On a small amphibious robot the lid closes the hull and carries the servo that tilts the arms, which pulls up with 5 N and twists with 0.31 N m when stalled. From the hinge midpoint (x across, y aft, z up), the hull offers a 39.4×97.4 mm seat at y 3.5, z 5.3, round a 33×92 mm opening (25.6 mm wide between the motor leads, its corners filled round the inserts), for a 2 mm sponge gasket squeezed to 1.3 mm, and M3 inserts at x ±14, y −40.5 and 47.5. The 12×22.8 mm servo case stands at y −5.5, its lugs' undersides at z 19.3 with M2 holes 27.2 mm apart, inside a sponge ring 18.5×34.3×4 mm; motor leads, 7.6 mm abreast, rise at x ±18, y 0 and stay put when the lid comes off, an aerial leaves aft through a seal for a 3.4 mm bore, and a 13×18×3.5 mm receiver hangs inside; make ten a year.

The lid must press evenly on soft sponge while a servo works on top of it. It is printed in PLA, standing on its long side, so the beads run along it and no support touches the rim's sealing face. The upper side wall, the ribs and the servo's posts stand out 5.5 to 8.6 mm from the roof, and are printed on support.

Its outline is 39 × 97 mm, with 2 mm walls and a 1.4 mm roof. A 5 mm spigot at each screw stands 1.3 mm below the rim and bottoms on the hull, so the screws can't over-squeeze the gasket. Two 1.6 mm ribs run lengthwise to keep the rim flat. Amidships they deepen into a 17.2 × 32 mm well that compresses the servo's sponge ring, with 0.8 mm lips above and below to hold it.

Two posts rise 5.8 mm above the roof to the servo's lugs. The lead notches are 11 mm wide and open only downward and outward; the rim runs on behind them, so the lid lifts straight off the leads.

CAD program (FreeCAD, mm):

```python
"""Lid."""

import math
import FreeCAD as App
import Part
from FreeCAD import Vector

TUB_Y = 3.5
TUB_TOP = 6
LID_W, LID_L, LID_R, LID_WALL, LID_ROOF = 39, 97, 2, 2, 1.4
GASKET_GAP = 1.3
GASKET_SEAT = TUB_TOP - 0.7
LID_BOTTOM, LID_TOP = GASKET_SEAT + GASKET_GAP, 13.5
LID_SCREWS = [(x, TUB_Y + y) for x in (-14, 14) for y in (-44, 44)]
LID_SINK, BOSS_R, SPIGOT_D = 0.8, 4.1, 5
NOTCH_W, NOTCH_H = 11, 5.2
NOTCH_X, NOTCH_WALL = 15.1, 2.3
AERIAL_X, AERIAL_Z, AERIAL_D = -5, 9.4, 0.8
WIRE_SEAL_L = 5
WIRE_SEAL_SEAT = 3.4
WELL_W, WELL_L, WELL_BOTTOM, RIB_T, RIB_ENDS = 17.2, 32, 3.5, 1.6, 38.5
SEAL_T = 4
SEAL_Z = WELL_BOTTOM + 1.2
SEAL_LIP = 0.8
SERVO_W, SERVO_L, SERVO_Y = 12, 22.8, -5.5
SERVO_SEAM = 17.5
LUG_BOTTOM = 19.3
LUG_L, LUG_HOLES = 32.6, (SERVO_Y - 13.6, SERVO_Y + 13.6)
SERVO_NOTCH_W, SERVO_NOTCH_L = 3.4, 1.6
LEAD_IN = 0.3
UP, BACK = Vector(0, 0, 1), Vector(0, 1, 0)


def box_on(x, y, z, width, length, height):
    """A box that stands centred on the point."""
    return Part.makeBox(width, length, height, Vector(x - width / 2, y - length / 2, z))


def rounded_rectangle(x, y, z, width, length, radius):
    """A level face with rounded corners, centred on the point."""
    dx, dy = width / 2 - radius, length / 2 - radius
    corners = [(x + dx, y + dy), (x - dx, y + dy), (x - dx, y - dy), (x + dx, y - dy)]
    arcs = [Part.makeCircle(radius, Vector(cx, cy, z), UP, 90 * i, 90 * (i + 1))
            for i, (cx, cy) in enumerate(corners)]
    edges = []
    for i, arc in enumerate(arcs):
        following = arcs[(i + 1) % 4]
        edges += [arc, Part.makeLine(arc.Vertexes[-1].Point, following.Vertexes[0].Point)]
    return Part.Face(Part.Wire(edges))


def lead_in(piece, bore, mouth, out, size=LEAD_IN):
    """Chamfers the mouth of a bore in the piece; out is the direction that points out of the piece."""
    return piece.cut(Part.makeCone(bore / 2 - size, bore / 2 + size, 2 * size, mouth - out * (2 * size), out))


def notch_walls():
    """The plan of the walls round the lid's two cable notches."""
    x = NOTCH_X - NOTCH_WALL + LID_W / 4
    return Part.Compound([rounded_rectangle(side * x, 0, LID_BOTTOM, LID_W / 2, NOTCH_W + 2 * NOTCH_WALL, NOTCH_WALL)
                          for side in (-1, 1)])


def notches():
    x = NOTCH_X + LID_W / 4
    return Part.Compound([rounded_rectangle(side * x, 0, LID_BOTTOM, LID_W / 2, NOTCH_W, 0.5)
                          for side in (-1, 1)])


under_roof = LID_TOP - LID_ROOF
lid = rounded_rectangle(0, TUB_Y, LID_BOTTOM, LID_W, LID_L, LID_R).extrude(UP * (LID_TOP - LID_BOTTOM))
lid = lid.makeChamfer(0.6, [e for e in lid.Edges if e.CenterOfMass.z > LID_TOP - 0.01])

depth = under_roof - LID_BOTTOM
cavity = box_on(0, TUB_Y, LID_BOTTOM, LID_W - 2 * LID_WALL, LID_L - 2 * LID_WALL, depth)
for x, y in LID_SCREWS:
    boss = rounded_rectangle(x + math.copysign(BOSS_R, x), y + math.copysign(BOSS_R, y), LID_BOTTOM,
                             4 * BOSS_R, 4 * BOSS_R, BOSS_R)
    cavity = cavity.cut(boss.extrude(UP * depth))
cavity = cavity.cut(notch_walls().extrude(UP * depth))
lid = lid.cut(cavity)

# The cable notches are closed at the back: the rim runs on behind them, and the lid lifts off the leads
lid = lid.cut(notches().extrude(UP * NOTCH_H))

# Two ribs keep the lid flat on its gasket, and form a well round the servo
fore, aft, half = SERVO_Y - WELL_L / 2 - RIB_T, SERVO_Y + WELL_L / 2 + RIB_T, (LID_L - LID_WALL) / 2
outline = [(TUB_Y - half, under_roof), (TUB_Y - half, LID_BOTTOM), (TUB_Y - RIB_ENDS, LID_BOTTOM), (fore, WELL_BOTTOM),
           (aft, WELL_BOTTOM), (TUB_Y + RIB_ENDS, LID_BOTTOM), (TUB_Y + half, LID_BOTTOM), (TUB_Y + half, under_roof)]
points = [Vector(WELL_W / 2, y, z) for y, z in outline]
rib = Part.Face(Part.makePolygon(points + points[:1])).extrude(Vector(RIB_T, 0, 0))
well = [rib, rib.mirror(Vector(0, 0, 0), Vector(1, 0, 0))]
for side in (-1, 1):
    well.append(box_on(0, SERVO_Y + side * (WELL_L + RIB_T) / 2, WELL_BOTTOM,
                       WELL_W, RIB_T, under_roof - WELL_BOTTOM))
    # lips above and below the servo's seal
    well.append(box_on(side * (WELL_W - SEAL_LIP) / 2, SERVO_Y, WELL_BOTTOM,
                       SEAL_LIP, WELL_L, under_roof - WELL_BOTTOM))
lid = lid.multiFuse(well).removeSplitter()
lid = lid.cut(box_on(0, SERVO_Y, SEAL_Z, WELL_W, WELL_L, SEAL_T))

# Spigots that set the gasket's squeeze
lid = lid.multiFuse([Part.makeCylinder(SPIGOT_D / 2, GASKET_GAP, Vector(x, y, GASKET_SEAT))
                     for x, y in LID_SCREWS]).removeSplitter()
for x, y in LID_SCREWS:
    lid = lid.cut(Part.makeCylinder(1.65, LID_TOP - GASKET_SEAT + 2, Vector(x, y, GASKET_SEAT - 1)))
    lid = lid.cut(Part.makeCylinder(3.05, LID_SINK + 1, Vector(x, y, LID_TOP - LID_SINK)))

# Servo collar and its two posts
collar = box_on(0, SERVO_Y, LID_TOP, SERVO_W + 2.2, SERVO_L + 1, SERVO_SEAM - LID_TOP)
posts = rounded_rectangle(0, SERVO_Y, LID_TOP, SERVO_W + 2.8, LUG_L + 1, 1).extrude(UP * (LUG_BOTTOM - LID_TOP))
posts = posts.cut(box_on(0, SERVO_Y, LID_TOP - 1, LID_W, SERVO_L + 0.4, LUG_BOTTOM - LID_TOP + 2))
lid = lid.fuse(collar).removeSplitter()
lid = lid.fuse(posts).removeSplitter()
lid = lid.cut(box_on(0, SERVO_Y, LID_BOTTOM, SERVO_W + 0.4, SERVO_L + 0.4, 20))
# way for the servo's lead, covered by its lug
lid = lid.cut(box_on(0, SERVO_Y + SERVO_L / 2 + 0.2, LID_BOTTOM, SERVO_NOTCH_W, 2 * SERVO_NOTCH_L, 20))
for y in LUG_HOLES:
    lid = lid.cut(Part.makeCylinder(1.1, LUG_BOTTOM - WELL_BOTTOM + 2, Vector(0, y, WELL_BOTTOM - 1)))

# Boss for the aerial's seal
rear = TUB_Y + LID_L / 2 - LID_WALL
lid = lid.fuse(box_on(AERIAL_X, rear - WIRE_SEAL_L / 2, LID_BOTTOM,
                      WELL_W + 2 * AERIAL_X, WIRE_SEAL_L, under_roof - LID_BOTTOM)).removeSplitter()
mouth = Vector(AERIAL_X, rear - WIRE_SEAL_L, AERIAL_Z)
lid = lid.cut(Part.makeCylinder(WIRE_SEAL_SEAT / 2, WIRE_SEAL_L, mouth, BACK))
lid = lid.cut(Part.makeCylinder(AERIAL_D, LID_WALL, Vector(AERIAL_X, rear, AERIAL_Z), BACK))
lid = lead_in(lid, WIRE_SEAL_SEAT, mouth, Vector(0, -1, 0))

result = lid.removeSplitter()
Part.show(result)
```
